Four arms carry the blades of a small rotor that turns at up to 3100 rpm. Each arm is a straight piece between two glued sockets, and that piece is yours.

Measured from the rotor's axis, the hub's socket has its floor at 5.5 mm and is 12 mm deep. The blade fork's socket opens at 50 mm and ends at 62.4 mm. Both bores are 5.2 mm. The fork is set to its exact radius in a jig while the glue cures, so the arm must not reach the fork's floor.

Take 140 N of outward pull at full speed, and 75 N mm of bending at the hub from the drive. The rotor flies on an airship that counts every gram. Eighty a year.

Pull and a little bending, at the lowest mass, call for a thin tube. I saw it from 6061-T6 tube, 5 mm outside with a 0.3 mm wall. The 5.2 mm sockets then have 0.1 mm of glue all round.

The wall's area is 4.4 mm², so 140 N gives 32 MPa. Bending adds 75 / 4.9 = 15 MPa. Both are far below what the alloy takes, so a thicker wall would only add mass.

The glue carries the same pull. Over 12 mm of a 5 mm tube it has 188 mm², which makes 0.74 MPa.

The length is 56.5 mm. The tube stands on the hub's floor at 5.5 mm and ends at 62 mm, which leaves 0.4 mm before the fork's floor for the jig to work with. There are no holes: a cross pin would cut the thin wall, and the glue doesn't need one.

CAD program (build123d, mm):

```python
"""Spoke. Z points outward along the arm; z = 0 is the end on the hub's floor, 5.5 mm from the rotor's axis."""

from build123d import *

TUBE_WALL = 0.3
SPOKE_D = 5
SPOKE_FROM = 5.5
SPOKE_TO = 62


def turned(profile, axis=Axis.X):
    """A turned solid about X or Z, from (place along the axis, diameter) corners."""
    with BuildPart() as solid:
        with BuildSketch(Plane.XY if axis.is_parallel(Axis.X) else Plane.ZX):
            with BuildLine():
                Polyline([(s, d / 2) for s, d in profile], close=True)
            make_face()
        revolve(axis=axis)
    return solid.part


bore = SPOKE_D - 2 * TUBE_WALL
outside = SPOKE_D
width = SPOKE_TO - SPOKE_FROM

result = turned([(0, bore), (0, outside), (width, outside), (width, bore)], Axis.Z)
```
